Rental technicians open the robot's back often, and guests look at it all day. This cover closes the upper half, and no fastener may show when the robot is complete.

Datum: x from the centre plane, y rearward from the axle, z from the floor. The side shells end at x = ±187.5. Below, another cover ends at z = 593.5 and comes off first. Above, the neck begins on a line that falls slightly rearward, to z = 853.1 at the outer face on the centre line. The outer face continues the body: on the centre line y = 271 at the foot, 263 at z = 750 and 254 at z = 850.

Steel arms behind it have their rear faces at y = 212. They offer M4 nuts at (±147, z = 582), and plain steel at (±168, z = 815). Two 40 mm fans blow toward it, centred at x = ±126, z = 800. Expect knocks from trolleys. White, painted; 3,000 a year.

I hide the screws behind the cover below. Two feet reach forward from the lower edge and down onto the arms at z = 582, each with a 4.5 mm hole. At the top, two 8 mm magnets in bosses cling to the steel arms, so two screws free the whole cover.

It is moulded in ABS, which is tough and paints well, with a 2.8 mm wall. The tool opens straight to the rear. The feet would normally need a slide, so their flanks lean 3.5° and the cavity can reach under the edge to form them.

Three level ribs, 7 mm high, stiffen the wide face against knocks. They taper toward their tips, so they release from the core. Each fan gets a six-sided patch of 37 holes, 3.5 mm across, centred 24 mm below the fan's own centre. The gaps at the sides and the foot are 1 mm.

CAD program (CadQuery, mm):

```python
"""Upper rear cover."""

import math
from functools import cache
import cadquery as cq

SKIN = [  # height, half width, reach to the front, reach to the rear
    (10, 218, 263, 267),
    (82, 222, 268, 272),
    (242, 227, 273, 274.5),
    (420, 229.5, 274.5, 274),
    (581, 229.5, 274.5, 271),
    (750, 228, 272, 263),
    (850, 223, 265, 254),
    (900, 216, 258, 241),
    (943, 209, 249, 219),
    (1000, 202, 231, 187),
    (1030, 198, 221, 176),
    (1052, 191, 211, 168),
    (1070, 177, 197, 156),
    (1088, 150, 170, 132),
]
SKIN_LEVELS = [*range(10, 851, 60), 895, 932, 964, 992, 1016, 1036, 1053, 1067, 1078, 1088]
FULLNESS = 3.8  # exponent of the plan's superellipse
WALL, THIN_WALL = 2.8, 2.5
SEAM = 1
DRAFT, SHUT_OFF = 0.6, 3.5  # of walls, and of edges at which a mould's halves meet
REAR_SEAM_X = 187
REAR_SEAM_Z = 594
DOOR_TOP = 942
SCOOP_TIP = (-134, 953)
SCOOP_LOWER = [SCOOP_TIP, (-76, 862), (300, 851)]
VENTS = [(x, z) for x in (-126, 126) for z in (524, 776)]
VENT_RINGS, VENT_PITCH, VENT_HOLE = 3, 5.8, 3.5
ARM_Y = 212
COVER_SCREW_X = 168
COVER_MAGNET_Z = (815,)
LUG_W = 18
UPPER_COVER_SEATS = [(x, ARM_Y, 582) for x in (147, -147)]  # behind the lower cover
SIDES = (1, -1)  # right and left, seen from the front
FAR = 400


def tan(degrees):
    return math.tan(math.radians(degrees))


def drill(points, y, d, reach=4):
    """Pins for holes at points (x, z) that run the given reach to both sides of y."""
    return cq.Workplane("XZ", origin=(0, y + reach, 0)).pushPoints(points).circle(d / 2).extrude(2 * reach)


def across(corners, start=-FAR, end=FAR):
    """An outline (y, z) drawn from the side and run along x."""
    return cq.Workplane("YZ", origin=(start, 0, 0)).polyline(corners).close().extrude(end - start)


def taper(at, d, length, draft=DRAFT):
    """A drafted pin along y, of diameter d at its start."""
    return cq.Solid.makeCone(d / 2, d / 2 + length * tan(draft), length, cq.Vector(*at), cq.Vector(0, 1, 0))


def honeycomb(rings, pitch):
    """Centres of a six-sided patch of holes."""
    steps = range(-rings, rings + 1)
    return [((i + k / 2) * pitch, k * math.sqrt(3) / 2 * pitch) for i in steps for k in steps if abs(i + k) <= rings]


def skin_row(z):
    """Half width, front and rear at a height, on curves that never overshoot the rows."""
    k = max(i for i, row in enumerate(SKIN[:-1]) if i == 0 or row[0] <= z)
    step = SKIN[k + 1][0] - SKIN[k][0]
    t, sizes = (z - SKIN[k][0]) / step, []
    for column in (1, 2, 3):
        rates = [(b[column] - a[column]) / (b[0] - a[0]) for a, b in zip(SKIN, SKIN[1:])]
        slopes = [rates[0], *(2 * p * q / (p + q) if p * q > 0 else 0 for p, q in zip(rates, rates[1:])), rates[-1]]
        ease = t * t * (3 - 2 * t)
        sizes.append(SKIN[k][column] * (1 - ease) + SKIN[k + 1][column] * ease + step * t * (1 - t) * (slopes[k] * (1 - t) - slopes[k + 1] * t))
    return sizes


def plan_point(degrees, half, front, rear, z):
    c, s = math.cos(math.radians(degrees)), math.sin(math.radians(degrees))
    reach = (abs(c) ** FULLNESS + abs(s) ** FULLNESS) ** (-1 / FULLNESS)
    return cq.Vector(half * c * reach, (rear if s > 0 else front) * s * reach, z)


def plan(half, front, rear, z):
    """The body's rounded plan."""
    points = [plan_point(-90 + 11.25 * k, half, front, rear, z) for k in range(32)]
    return cq.Wire.assembleEdges([cq.Edge.makeSpline(points, periodic=True, parameters=[float(k) for k in range(33)])])


@cache
def skin(inset=0):
    """The tower, or what lies the given depth under its surface."""
    sections = []
    for z in SKIN_LEVELS:
        sizes = [size - inset * math.hypot(1, above - size) for size, above in zip(skin_row(z), skin_row(z + 1))]
        sections.append(plan(*sizes, z))
    return cq.Solid.makeLoft(sections)


def rib(z, start, end):
    """A level rib, 7 high, behind the rear panel."""
    wall = skin_row(z)[2]
    blade = [(wall - 30, z - 0.55), (wall, z - 0.9), (wall, z + 0.9), (wall - 30, z + 0.55)]
    return across(blade, start, end).intersect(skin(WALL / 2)).cut(skin(WALL + 7))


def cover_foot_plan(x, y):
    near, far = (LUG_W / 2 + run * tan(SHUT_OFF) for run in (-1, 100))
    corners = [(x - far, y + 100), (x - near, y - 1), (x + near, y - 1), (x + far, y + 100)]
    return cq.Workplane("XY").polyline(corners).close().extrude(DOOR_TOP)


def cover_foot(x, y, z):
    """Reaches forward from the upper cover's lower edge, and down the back frame's arm."""
    edge, reach = REAR_SEAM_Z + SEAM / 2, 50
    knee = edge - reach * tan(DRAFT)
    section = [(y, z - LUG_W / 2), (y + THIN_WALL, z - LUG_W / 2), (y + THIN_WALL, knee), (y + reach, edge), (y + reach, edge + THIN_WALL), (y, knee + THIN_WALL)]
    return (
        across(section)
        .edges(cq.selectors.NearestToPointSelector((0, y + THIN_WALL, knee)))
        .fillet(1)
        .edges(cq.selectors.NearestToPointSelector((0, y, knee + THIN_WALL)))
        .fillet(3)
        .intersect(cover_foot_plan(x, y))
        .intersect(skin(WALL / 2))
    )


# the panel, under the scoop
bottom = REAR_SEAM_Z + SEAM / 2
cover = (
    cq.Workplane("XY", origin=(0, (100 + FAR) / 2, bottom))
    .box(2 * REAR_SEAM_X - SEAM, FAR - 100, 900 - bottom, centered=(True, True, False))
    .cut(across([*SCOOP_LOWER, (300, 1000)]))
    .intersect(skin())
    .cut(skin(WALL))
)

vents = [(x + u, z + v) for x, z in VENTS if z > REAR_SEAM_Z for u, v in honeycomb(VENT_RINGS, VENT_PITCH)]
cover = cover.cut(drill(vents, 260, VENT_HOLE, 20))

for z in (610, 700, 830):
    cover = cover.union(rib(z, -125, 125))

for seat in UPPER_COVER_SEATS:
    cover = cover.union(cover_foot(*seat))
cover = cover.cut(drill([(x, z) for x, _, z in UPPER_COVER_SEATS], ARM_Y, 4.5))

# cored magnet bosses, from their seats out to the wall
magnets = [(side * COVER_SCREW_X, z) for side in SIDES for z in COVER_MAGNET_Z]
for x, z in magnets:
    seat = (x, ARM_Y, z)
    boss = cq.Workplane(obj=taper(seat, 11, 60)).intersect(skin(WALL / 2))
    core = cq.Workplane(obj=taper(seat, 7, 60, -DRAFT)).intersect(skin(WALL + 0.2))
    cover = cover.union(boss).cut(core)
cover = cover.cut(drill(magnets, ARM_Y, 8.1, 3))

result = cover
```
